**Background:** A car charger's heavy charging cable, 40 mm thick, hangs in two turns beside the cabinet. This part carries both on the side wall.

- Datum: the lower of two M6 threads in the wall; the other is 18 mm above it.
- Each turn lies in a steel U, 45 mm across outside and 20 mm wide, whose axis is 68 mm from the wall and runs from front to back. Its sides are 2 mm thick and end 4 mm above the axis.
- Lower U: axis 84 mm above the datum, its middle 10 mm in front of it. Upper U: 150 mm above, 10 mm behind.
- Drivers must be able to take out the lower turn while the upper one stays.
- Load: 130 N in all, of which the upper turn gives 100 N. Drivers also tug at the cable.
- The gun's holster begins 26 mm in front of the datum.
- Outdoors, in rain.
- 2,000 a year.

Both U's have to stand clear of the wall, one over the other, with a way out for the lower turn. One strip of S355, 40 x 4 mm, holds them with three bends: a foot on the wall, an arm, a stem outside the cables, and a shelf. It is laser-cut and bent, and painted once the U's are welded on, as bare S355 rusts in the rain.

The lower U is welded to the stem's inner face. The upper stands on the shelf, which ends right under its axis. A 2 mm fillet weld joins it to the shelf's tip, and a second weld fills the wedge on the stem's side.

From just above the lower U, the front half of stem and shelf is cut away, which gives room to raise the lower turn in front. It can't leave through this cut, as the cable also runs past the rear half, which stays. Its only way out is on the wall's side: between the lower U's lip and the shelf's tip, then up between the upper U and the wall.

This way sets the shelf's length. If the shelf reaches 4 mm past the upper U's axis, lip and tip are 16.5 mm apart across and 35.5 mm in height, so 39.1 mm is left for a 40 mm cable, which has to be forced through. With the tip under the axis they are 20.5 mm apart across. That leaves 41.0 mm, as much as the U's are wide inside. As only 1 mm of this is to spare, the welding jig sets the lower U with a 41 mm gauge between lip and tip.

- At the foot's bend, 130 N x 64 mm = 8.3 N m gives 78 MPa.
- At the lower bolt hole, where 33.4 mm of width is left, it is at most 96 MPa.
- In the narrow stem, 100 N x 24.5 mm gives 46 MPa.

The steel yields at 355 MPa, which leaves a margin for tugging.

CAD program (FreeCAD, mm):

```python
"""Cable hook. Foot, arm, a stem for the lower cradle and a shelf for the upper. The origin lies on the wall, 213 mm below the datum; x points away from the wall, y to the rear"""

import FreeCAD as App
import Part
from FreeCAD import Vector

CLEAR = {3: 3.4, 4: 4.5, 5: 5.5, 6: 6.6, 8: 8.4}  # clearance holes, ISO 273
CABLE_D = 40
HOLSTER_Z = 220
HOOK_Y, HOOK_W, HOOK_T = 154, 40, 4  # cable hook: its arm lies behind the gun, its stem inside the coil
COIL_X = 68
TURN_ZS = (297, 363)
CRADLE_D = CABLE_D + 1
CRADLE_T = 2
CRADLE_LIP = 4
CRADLE_R = CRADLE_D / 2 + CRADLE_T
HOOK_BOLTS = [(HOOK_Y, 213), (HOOK_Y, 231)]
REAR = Vector(0, 1, 0)
RIGHT = Vector(1, 0, 0)


def round_bends(shape, corners, radius):
    """Rounds the edges along Y that pass through corners (x, z)."""
    spots = [Vector(x, 0, z) for x, z in corners]
    edges = [e for e in shape.Edges if any(e.CenterOfMass.distanceToPoint(p) < 1e-3 for p in spots)]
    return shape.makeFillet(radius, edges)


arm, stem, shelf = HOLSTER_Z - 27, COIL_X + CRADLE_R + HOOK_T, TURN_ZS[1] - CRADLE_R
top, tip = HOLSTER_Z + 20, COIL_X  # past the upper U's axis, the shelf's tip would pinch the lower turn on its way out
outer = [(0, arm), (stem, arm), (stem, shelf)]
inner = [(stem - HOOK_T, shelf - HOOK_T), (stem - HOOK_T, arm + HOOK_T), (HOOK_T, arm + HOOK_T)]
section = [(0, top)] + outer + [(tip, shelf), (tip, shelf - HOOK_T)] + inner + [(HOOK_T, top), (0, top)]

profile = Part.Face(Part.makePolygon([Vector(x, -HOOK_W / 2, z) for x, z in section]))
hook = profile.extrude(REAR * HOOK_W)
hook = round_bends(hook, outer, 2 * HOOK_T)
hook = round_bends(hook, inner, HOOK_T)

# room above the lower U, in the front half
gap_z = TURN_ZS[0] + 2 * CRADLE_LIP
gap = Part.makeBox(stem - COIL_X + CRADLE_R, HOOK_W, shelf - gap_z, Vector(COIL_X - CRADLE_R, -HOOK_W, gap_z))
hook = hook.cut(gap)

for _, z in HOOK_BOLTS:
    hook = hook.cut(Part.makeCylinder(CLEAR[6] / 2, HOOK_T, Vector(0, 0, z), RIGHT))

result = hook.removeSplitter()
Part.show(result)
```
